When a technician opens the handle of an optical module, this piece must wedge the cage's spring tongue off the latch post, then return. It runs in a channel 6.2 wide, from z -1.05 to 1.35, open down to -1.7 at both ends (y rearward from the cage stop, z up from the body's underside), pushed by a 0.7 wire crank that swings 94 degrees at 1.9 radius about y -7.6, z 0.6, starting 25 degrees ahead of straight down. From y -3.19 rearward the channel's roof comes down to z 0 over the middle 5 of its width, but for a groove 2.3 wide that takes the spring. The post is 2.65 wide and 0.65 high with its front at y 2.5; the wedging faces may be 5.1 wide, reach y 0.85 at most when latched, and must end at y 2.95 ±0.25. A return spring, 2.1 across with a 1.6 bore, lies at z 0.1 against a fixed lug 1.7 wide at y -0.65 and gives up to 2.7 N; the tongue presses with up to 5 N. It works dry and must be self-extinguishing; 200,000 a year are needed.

Sliding dry on metal, in a shape with a fork, ramps and spigot, suits injection moulding. PA6-GF30 in a V0 grade is stiff enough: each prong is 0.85 x 0.85, and the wedge load of about 9 N puts some 6 MPa on the pair.

The crank bears on a tongue 2 wide whose face leans 15 degrees, so the push also lifts the slider's front against the channel's roof. The stroke comes to 2.86, and takes the ramps from y 0.1 to 2.96. The prongs stand 3.3 apart and pass either side of the post, 5.0 over both. They rise at 45 degrees to z -1.05, then at 11 degrees to -1.3. A flat there would leave the spring to overcome all the friction; the slope lets the tongue push back.

The spring sits in the fork, on a 1 mm square spigot 2 long. The body is 5.9 wide, with 0.15 of play a side.

The part in FreeCAD (millimetres):

```python
"""Release slider."""

from math import cos, radians, sin, tan
import FreeCAD as App
import Part
from FreeCAD import Vector

WIRE = 0.7
AXLE_Y = -7.6
AXLE_Z = 0.6
CRANK_R = 1.9
CRANK_LEAN = 25
TONGUE_W, TONGUE_Z, CAM_ANGLE = 2, (-1.6, 0.4), 15
CHANNEL_W, CHANNEL_Z, SLIDE_PLAY, SIDE_PLAY = 6.2, (-1.05, 1.35), 0.1, 0.15
BLOCK_Y, SHOULDER_Y, SPIGOT, SPIGOT_L = (-7.15, -6.35), -3.7, 1, 2
RAMP_W = 5
RAMP_Y = 0.1
RAMP_L = 2
RAMP_Z = (-0.35, -1.05, -1.3)
FORK_W = 3.3
FORK_Y = -1.2
FORK_BLEND = 0.5
SPRING_Z = 0.1
SPRING_ROOM = 2.3


def cam_y(swing, z):
    """Where the slider's cam face lies at height z, with the bail swung down so far."""
    crank, cam = radians(swing - CRANK_LEAN), radians(CAM_ANGLE)
    return AXLE_Y + CRANK_R * sin(crank) + WIRE / 2 / cos(cam) + (AXLE_Z - CRANK_R * cos(crank) - z) * tan(cam)


def block(width, y, z, x=0):
    """A box between two y and two z."""
    return Part.makeBox(width, y[1] - y[0], z[1] - z[0], Vector(x - width / 2, y[0], z[0]))


def prism(points, along):
    """A closed outline, extruded."""
    return Part.Face(Part.makePolygon(points + points[:1])).extrude(along)


low, top, wide = CHANNEL_Z[0] + SLIDE_PLAY, -SLIDE_PLAY, CHANNEL_W - 2 * SIDE_PLAY

# A fork that holds the spring and ends in two ramps, either side of the post
half = [(wide / 2, BLOCK_Y[0]), (wide / 2, SHOULDER_Y), (RAMP_W / 2, SHOULDER_Y + FORK_BLEND), (RAMP_W / 2, RAMP_Y), (FORK_W / 2, RAMP_Y),
        (FORK_W / 2, FORK_Y), (SPRING_ROOM / 2, FORK_Y - FORK_BLEND), (SPRING_ROOM / 2, BLOCK_Y[1])]
outline = half + [(-x, y) for x, y in half[::-1]]
part = prism([Vector(x, y, low) for x, y in outline], Vector(0, 0, top - low))

# Behind their 45 degrees the ramps slope on, with no flat, so that the cage's tongue helps to push them back
tip, knee, heel = RAMP_Z
for way in (-1, 1):
    part = part.fuse(block((RAMP_W - FORK_W) / 2, (RAMP_Y - RAMP_L, RAMP_Y), (heel, low), way * (RAMP_W + FORK_W) / 4))
outline = [(RAMP_Y, tip), (RAMP_Y - tip + knee, knee), (RAMP_Y - RAMP_L, heel), (RAMP_Y, heel)]
ramp = prism([Vector(-RAMP_W, y, z) for y, z in outline], Vector(2 * RAMP_W, 0, 0))
part = part.removeSplitter().cut(ramp)

# The block that the spring presses on, with a spigot inside the coil
part = part.fuse(block(wide, BLOCK_Y, (top, CHANNEL_Z[1] - SLIDE_PLAY)))
part = part.fuse(block(SPIGOT, (BLOCK_Y[1], BLOCK_Y[1] + SPIGOT_L), (SPRING_Z - SPIGOT / 2, SPRING_Z + SPIGOT / 2)))

# The tongue, on whose sloping face the crank bears
outline = [(cam_y(0, z), z) for z in TONGUE_Z] + [(BLOCK_Y[0], z) for z in TONGUE_Z[::-1]]
tongue = prism([Vector(-TONGUE_W / 2, y, z) for y, z in outline], Vector(TONGUE_W, 0, 0))
result = part.fuse(tongue).removeSplitter()
Part.show(result)
```
